- Fixed foot of a robot arm; houses the drive of its first axis.
- Datum: arm axis, underside of the foot. The joint gap is 222 mm up. Angles count from the cable socket.
- Deck below: four M12 threads on a 228 mm circle at 45°, 135° and so on; two 8 mm dowels on a 232 mm circle at 90° and 270°, 10 mm proud. The bolts go in from the sides.
- The drive enters from the top: 190 mm across for 34 mm, then 162, narrowing to 135; 206 mm long in all. Twelve M6 screws on a 176 mm circle, the first at 0°, hold it. A 4 mm dowel on the same circle, 15° clockwise from the socket as seen from above, clocks it; the dowel is pressed 6 mm deep into the ledge under the drive.
- Its 108 mm circuit board is changed from below, behind a 170 mm cover with four M3 screws on a 160 mm circle.
- A rubber lip runs on a 204 mm ring in the top 4 mm.
- Cable socket M25 x 1.5, 38 mm up, tightened with a wrench 50 mm across.
- Load: 1140 N m of tilt or twist. IP54. 400 a year.

Cut from solid, this would start as a 30 kg billet. I cast it in A356 in sand, round a core, and machine the seats, threads, faces and bolt pockets.

The drive sits in a 190 mm bore on a ledge 34 mm down. Below a ring of metal for its screws, the hollow opens to 190 mm again, then closes to a 150 mm hatch, wide enough for the board.

The column flares from 208 mm to a 252 mm foot, 17 mm thick. Tilt over a diagonal loads one bolt with 1140 / 0.228 = 5 kN. Four pockets make room for the bolts and leave a 6 mm wall behind them. Even if the whole ring were that thin, it would see under 7 MPa.

One dowel has a round hole and the other a slot that points at it, so their spacing can't jam the foot. The socket gets a 54 mm spot face for its wrench.

The part in CadQuery (millimetres):

```python
"""Base."""

import math
import cadquery as cq

BASE_HEIGHT = 222  # the joint gap over the mounting face
KEY_PLAY = 0.03
LEAD_IN = 0.5
DOWEL_D = 4
DOWEL_L = 10

# The drive's seat. z runs from the joint gap into the housing.
BEARING_D = 190  # crossed roller bearing
SEAT_Z = 34
SEAT_BORE = 164  # of the housing, behind the flange
SEAT_END = 56  # where the ring that carries a drive ends in its housing
FLANGE_SCREWS = (176, 6, 12)  # diameter, thread, count
FLANGE_CORE = 5
FLANGE_THREAD, FLANGE_DEPTH = 12, 15  # tapped length, core hole
BAND_D = 208

LAND_DEPTH, LAND_L = 2, 5.5  # the land under the skin, and its length
CAST_FILLET = 3
FOOT_R, FOOT_H, FLARE_H, WAIST_R = 126, 17, 108, 106
BASE_BOLTS = (228, 13.5, 4)  # circle, clearance for M12 (ISO 273), count
POCKET_X, POCKET_FOOT_W, POCKET_TOP_W, POCKET_TOP, POCKET_CORNER = 101, 52, 20, 98, 6.5
SOCKET_H, SOCKET_X, SOCKET_SPOT, SOCKET_THREAD = 38, 110, 54, 25  # the spot face takes a 36 socket wrench, 50 across
BASE_BORE, HATCH_D, HATCH_RIM = 190, 150, 12  # the board of J1 is changed through this hatch, from inside the pedestal
COVER_D = 170
COVER_T = 3
COVER_CIRCLE = 160
COVER_SCREW = 3
BASE_PIN_D, BASE_PIN_CIRCLE, BASE_PIN_DEPTH = 8, 232, 11
BASE_SLOT_L = 9  # one dowel stands in a hole of the foot, the other in a slot that points at it
COVER_Z = BASE_HEIGHT - COVER_T - 0.5
OVERRUN = 0.3  # of through holes


def revolved(points):
    """A half section of (radius, z) corners, revolved about Z."""
    return cq.Workplane("XZ").polyline(points).close().revolve(360, (0, 0, 0), (0, 1, 0))


def level(z):
    return cq.Workplane("XY", origin=(0, 0, z))


def base_column():
    """The flared column, in J1's frame: z runs down from the joint gap."""
    return (
        cq.Workplane("XZ")
        .moveTo(BAND_D / 2, 0)
        .lineTo(WAIST_R, BASE_HEIGHT - FLARE_H)
        .tangentArcPoint((FOOT_R - 1, BASE_HEIGHT - FOOT_H), relative=False)
        .lineTo(FOOT_R, BASE_HEIGHT)
        .lineTo(0, BASE_HEIGHT)
        .lineTo(0, 0)
        .close()
        .revolve(360, (0, 0, 0), (0, 1, 0))
    )


def seat_outline():
    """The machined seat of a drive."""
    r = BEARING_D / 2
    return [(0, -1), (r + LEAD_IN + 1, -1), (r, LEAD_IN), (r, SEAT_Z), (SEAT_BORE / 2, SEAT_Z),
            (SEAT_BORE / 2, SEAT_END + 1), (0, SEAT_END + 1)]


def land_outline():
    """What is cut from a housing's mouth for the lip of the gap band."""
    r = BAND_D / 2 - LAND_DEPTH
    return [(r - LEAD_IN - 1, -1), (r + 20, -1), (r + 20, LAND_L), (r, LAND_L), (r, LEAD_IN)]


def base_pocket():
    """A bolt pocket, from its back wall outwards."""
    floor, top = BASE_HEIGHT - FOOT_H, BASE_HEIGHT - POCKET_TOP
    outline = (
        cq.Sketch()
        .polygon([(-POCKET_FOOT_W / 2, floor), (-POCKET_TOP_W / 2, top), (POCKET_TOP_W / 2, top),
                  (POCKET_FOOT_W / 2, floor), (-POCKET_FOOT_W / 2, floor)])
        .vertices("<Y")
        .fillet(POCKET_TOP_W / 2)
        .reset()
        .vertices(">Y")
        .fillet(POCKET_CORNER)
        .reset()
    )
    return cq.Workplane("YZ", origin=(POCKET_X, 0, 0)).placeSketch(outline).extrude(FOOT_R)


def base_hollow():
    """Corners of the cored hollow, from the drive's seat to the hatch."""
    r, rim = BASE_BORE / 2, BASE_HEIGHT - HATCH_RIM
    slope = math.atan2(6, r - HATCH_D / 2)
    return [(0, SEAT_END), (r - CAST_FILLET, SEAT_END), (r, SEAT_END + CAST_FILLET),
            (r, rim - 6 - CAST_FILLET),
            (r - CAST_FILLET * math.cos(slope), rim - 6 + CAST_FILLET * math.sin(slope)),
            (HATCH_D / 2, rim), (HATCH_D / 2, BASE_HEIGHT), (0, BASE_HEIGHT)]


part = base_column()
pocket = base_pocket()
for k in range(BASE_BOLTS[2]):
    part = part.cut(pocket.rotate((0, 0, 0), (0, 0, 1), 45 + 90 * k))
part = part.cut(revolved(seat_outline()))
part = part.cut(revolved(land_outline()))
part = part.cut(revolved(base_hollow()))
part = part.cut(level(COVER_Z).circle((COVER_D + 1) / 2).extrude(BASE_HEIGHT - COVER_Z))

# socket: spot face and thread
socket = cq.Workplane("YZ", origin=(SOCKET_X, 0, BASE_HEIGHT - SOCKET_H))
part = part.cut(socket.circle(SOCKET_SPOT / 2).extrude(FOOT_R))
part = part.cut(socket.circle(SOCKET_THREAD / 2).extrude(-(SOCKET_X - BASE_BORE / 2 + 1 + OVERRUN)))

# seat: tapped holes, drawn at their major diameter, and a dowel
d, m, count = FLANGE_SCREWS
seat_screws = level(SEAT_Z).polarArray(d / 2, 0, 360, count)
part = part.cut(seat_screws.circle(m / 2).extrude(FLANGE_THREAD))
part = part.cut(seat_screws.circle(FLANGE_CORE / 2).extrude(FLANGE_DEPTH))
pin_angle = math.radians(180 / count)
part = part.cut(
    level(SEAT_Z)
    .center(d / 2 * math.cos(pin_angle), d / 2 * math.sin(pin_angle))
    .circle(DOWEL_D / 2)
    .extrude(DOWEL_L - 4)
)

# foot: bolts, dowel hole and slot, cover screws
d, clear, count = BASE_BOLTS
part = part.cut(
    level(BASE_HEIGHT).polarArray(d / 2, 45, 360, count).circle(clear / 2).extrude(-(FOOT_H + OVERRUN))
)
part = part.cut(
    level(BASE_HEIGHT).center(0, BASE_PIN_CIRCLE / 2).circle(BASE_PIN_D / 2).extrude(-BASE_PIN_DEPTH)
)
part = part.cut(
    level(BASE_HEIGHT)
    .center(0, -BASE_PIN_CIRCLE / 2)
    .slot2D(BASE_SLOT_L, BASE_PIN_D + KEY_PLAY, 90)
    .extrude(-BASE_PIN_DEPTH)
)
part = part.cut(
    level(COVER_Z)
    .polarArray(COVER_CIRCLE / 2, 0, 360, 4)
    .circle(COVER_SCREW / 2)
    .extrude(-(HATCH_RIM - COVER_T + 2 + OVERRUN))
)

result = part
```
